Below a drone's hopper, one housing must lead 30 to 45 mm seed balls from a turning ring into a hose of 50 mm bore, and carry the ring's drive. Depths are below the hopper floor, positions from the outlet's axis: the ring, with a 48 mm mouth and a 50.6 mm skirt ending at 11.5 mm, turns with an 89 mm pulley on the outside of a 60 x 78 x 10 mm bearing at 12.8 to 22.8 mm; a 9 mm belt at 7.5 mm drives it from an axis 128.1 mm behind, where a 36 mm gear motor hangs with its face at 24.3 mm, fixed by four M3 on a 28 mm circle. The motor has a 22 mm centring boss, 2.5 mm high, and its pulley a 16 mm hub at 13.8 to 21.3 mm, with an M4 set screw halfway up. The floor takes M3 screws at (±63, ±18) mm; the ring turns with 1.8 N m, grit and rain fall in, and 40 are needed a year.

Chute, bearing seat and motor mount must stay in line, so they are one piece. Sintered PA12 makes that shape without tooling, with walls of mostly 2.5 mm.

The chute keeps the ring's 48 mm bore, so balls meet no ledge, and two 30 mm balls can't lie side by side. It ends in a 51 mm spigot with a small bead, over which the hose is stretched.

Grit is the main threat to the bearing. A standpipe surrounds the ring's skirt and rises 4 mm above its lower end, and its floor slopes back into the chute. Six 14 mm holes under bearing and belt let water out. The belt carries water into the motor's cup too, where the gearbox closes the openings in the floor: without a drain, water would stand almost 2 mm deep round the gearbox's shaft. So a slot 4 mm wide runs through the cup's floor, from the hub's opening sideways to 3 mm past the gearbox, and water falls out there.

The bearing sits on a 59.8 mm seat with three snap hooks, so it pulls off by hand for cleaning. The motor's holes are slots with 2 mm of travel each way, to tighten the belt, whose working pull is 1.8 N m / 43 mm = 42 N. A flange 4.6 mm thick takes the four floor screws.

CAD program (CadQuery, mm):

```python
"""Spout. The tan drum under the hopper. It houses the stirrer's bearing and belt, and its chute ends in a spigot for the hose.

The stirrer is the turning ring. z is the height above the ground, with the hopper floor's underside at 239.8; y points to the rear."""

import math
import cadquery as cq

LEAD_IN = 0.6
CLEAR = {2: 2.4, 3: 3.4, 4: 4.5, 5: 5.5}
HOPPER_FLOOR = cq.Vector(77, 69, 241)
SHEET_T = 1.2
SPOUT_R = 48
SPOUT_FOOT_R = 54
SPOUT_Z = 212
SPOUT_WALL = 2.5
SPOUT_SCREW, SPOUT_EAR_T, DRAIN_R, DRAIN_D = (63, 18), 4.6, 42, 14
CHUTE_BORE = 48
CHUTE_END = 202
SPIGOT_D, SPIGOT_BEAD = 51, 0.4  # the upper cuff is stretched over it
STIRRER_Z = 233
SKIRT_WALL = 1.3
STANDPIPE_WALL = 1.5
STIRRER_GAP = 0.7
SLEW_BORE = 60
SLEW_W = 10
SLEW_Z = 217
SLEW_HOOK, SLEW_HOOK_SPAN, SLEW_HOOK_SLIT, SLEW_BARB = 1.4, 16, 1, 0.4  # three hooks keep it on its seat, and let it be pulled off by hand
MOTOR_PULLEY_HUB = (16, 7.5)
PULLEY_SCREW = (4, 5)
PULLEY_BACK = 3  # close to the gearbox, to spare its bearing
STIRRER_MOTOR_Y, BELT_TAKE_UP, CUP_Z, CUP_R, CUP_FLOOR, TAIL_Z = 128.1, 2, 215.5, 24, 5, 222  # behind the outlet
CUP_DRAIN = (21, 4)  # reach from the motor's axis, 3 past the gearbox, and width
PLANET_BOSS = 22  # centring boss diameter
PLANET_BH = 2.5  # centring boss height
PLANET_PCD = 28  # bolt circle


def sin(a):
    return math.sin(math.radians(a))


def cos(a):
    return math.cos(math.radians(a))


def polar(r, a):
    return (r * cos(a), r * sin(a))


SPOUT_TOP = HOPPER_FLOOR.z - SHEET_T
STIRRER_MOTOR = (0, STIRRER_MOTOR_Y, CUP_Z)
PLANET_SCREWS = [polar(PLANET_PCD / 2, a) for a in range(45, 360, 90)]


def level(z):
    """A horizontal workplane at that height."""
    return cq.Workplane("XY", origin=(0, 0, z))


def turned(profile, angle=360):
    """A round piece from its (radius, z) outline."""
    return cq.Workplane("XZ").polyline(profile).close().revolve(angle, (0, 0, 0), (0, 1, 0))


def belt_outline(z, large, small, apart):
    """Two circles, the smaller that far along y, and their tangents."""
    lean = math.degrees(math.asin((large - small) / apart))
    (x0, y0), (x1, y1) = polar(large, lean), polar(small, lean)
    return (
        level(z)
        .moveTo(x0, y0)
        .lineTo(x1, y1 + apart)
        .threePointArc((0, apart + small), (-x1, y1 + apart))
        .lineTo(-x0, y0)
        .threePointArc((0, -large), (x0, y0))
        .close()
    )


def bearing_hooks(body):
    """The slits that free three hooks in the bearing's seat, and the hooks."""
    journal, top = SLEW_BORE / 2 - 0.1, SLEW_Z + SLEW_W
    back, barb, slit = journal - SLEW_HOOK, SLEW_BORE / 2 + SLEW_BARB, math.degrees(SLEW_HOOK_SLIT / journal)
    room = turned(
        [(back - SLEW_HOOK_SLIT, SLEW_Z), (journal + 1, SLEW_Z), (journal + 1, top), (back - SLEW_HOOK_SLIT, top)],
        SLEW_HOOK_SPAN + 2 * slit,
    )
    hook = turned(
        [(back, SLEW_Z), (journal, SLEW_Z), (journal, top), (barb, top + barb - journal), (barb, top + 1), (journal - LEAD_IN, top + 3), (back, top + 3)],
        SLEW_HOOK_SPAN,
    )
    for bearing in range(0, 360, 120):
        body = body.cut(room.rotate((0, 0, 0), (0, 0, 1), bearing - slit), clean=False)
        body = body.union(hook.rotate((0, 0, 0), (0, 0, 1), bearing), clean=False)
    return body


bore, spigot, journal, top = CHUTE_BORE / 2, SPIGOT_D / 2, SLEW_BORE / 2 - 0.1, SLEW_Z + SLEW_W
pipe, brim, foot = bore + SKIRT_WALL + STIRRER_GAP, STIRRER_Z - STIRRER_GAP, CUP_Z + CUP_FLOOR

spout = turned([(0, SPOUT_Z), (SPOUT_FOOT_R, SPOUT_Z), (SPOUT_R, SPOUT_TOP), (0, SPOUT_TOP)])
# seam line
spout = spout.cut(
    cq.Workplane("YZ", origin=(-0.5, 0, 0))
    .polyline([(0.6 - SPOUT_FOOT_R, SPOUT_Z), (0.6 - SPOUT_R, SPOUT_TOP), (-SPOUT_FOOT_R - 1, SPOUT_TOP), (-SPOUT_FOOT_R - 1, SPOUT_Z)])
    .close()
    .extrude(1)
)

# the belt's tail, the motor's cup and the ears
spout = spout.union(belt_outline(TAIL_Z, SPOUT_R - 0.2, CUP_R - 0.2, STIRRER_MOTOR_Y).extrude(SPOUT_TOP - TAIL_Z))
spout = spout.union(cq.Workplane("XY", origin=STIRRER_MOTOR).circle(CUP_R).extrude(SPOUT_TOP - CUP_Z))
spout = spout.union(
    level(SPOUT_TOP - SPOUT_EAR_T)
    .rect(2 * SPOUT_SCREW[0] + 12, 2 * SPOUT_SCREW[1] + 12)
    .extrude(SPOUT_EAR_T)
    .edges("|Z")
    .fillet(6)
)
spout = spout.cut(
    turned([(0, SPOUT_Z + SPOUT_WALL), (SPOUT_FOOT_R - SPOUT_WALL - 0.5, SPOUT_Z + SPOUT_WALL), (SPOUT_R - SPOUT_WALL, SPOUT_TOP), (0, SPOUT_TOP)])
)
spout = spout.cut(
    belt_outline(TAIL_Z + SPOUT_WALL, SPOUT_R - SPOUT_WALL - 0.2, CUP_R - SPOUT_WALL - 0.2, STIRRER_MOTOR_Y).extrude(SPOUT_TOP - TAIL_Z)
)
spout = spout.cut(level(foot).center(0, STIRRER_MOTOR_Y).circle(CUP_R - SPOUT_WALL).extrude(SPOUT_TOP - foot))

# the chute: beaded spigot, the bearing's shoulder and seat, and a standpipe that drains inward
spout = spout.cut(level(SPOUT_Z).circle((SPIGOT_D + 1) / 2).extrude(SLEW_Z - SPOUT_Z))
spout = spout.union(
    turned([
        (bore, CHUTE_END), (spigot - 0.4, CHUTE_END), (spigot + SPIGOT_BEAD, CHUTE_END + 2), (spigot, CHUTE_END + 2.5),
        (spigot, SPOUT_Z), (journal + 2.5, SPOUT_Z), (journal + 2.5, SLEW_Z), (journal, SLEW_Z),
        (journal, top - LEAD_IN), (journal - LEAD_IN, top), (pipe + STANDPIPE_WALL, top), (pipe + STANDPIPE_WALL, brim),
        (pipe, brim), (pipe, top + 1), (bore, top + 1 + bore - pipe),
    ])
)

# slots let the motor slide to tighten the belt
for places, d, depth in (
    ([(0, 0)], PLANET_BOSS + 0.4, PLANET_BH + 0.3),
    ([(0, 0)], MOTOR_PULLEY_HUB[0] + 1.5, CUP_FLOOR),
    (PLANET_SCREWS, CLEAR[3], CUP_FLOOR),
):
    spout = spout.cut(
        cq.Workplane("XY", origin=STIRRER_MOTOR).pushPoints(places).slot2D(2 * BELT_TAKE_UP + d, d, 90).extrude(depth)
    )

# for the set screw and its key
spout = spout.cut(
    cq.Workplane("XZ", origin=(0, STIRRER_MOTOR_Y + CUP_R, CUP_Z + PULLEY_BACK + MOTOR_PULLEY_HUB[1] / 2))
    .circle((PULLEY_SCREW[0] + 1) / 2)
    .extrude(CUP_R)
)
# water falls out, under bearing and belt
spout = spout.cut(
    level(SPOUT_Z)
    .pushPoints([polar(DRAIN_R, a) for a in range(30, 360, 60)])
    .circle(DRAIN_D / 2)
    .extrude(SLEW_Z - SPOUT_Z)
)
# and out of the motor's cup, beside the gearbox
spout = spout.cut(cq.Workplane("XY", origin=STIRRER_MOTOR).box(*CUP_DRAIN, CUP_FLOOR, centered=(False, True, False)))
spout = spout.cut(
    level(SPOUT_TOP - SPOUT_EAR_T)
    .rarray(2 * SPOUT_SCREW[0], 2 * SPOUT_SCREW[1], 2, 2)
    .circle(CLEAR[3] / 2)
    .extrude(SPOUT_EAR_T)
)

result = bearing_hooks(spout)
```
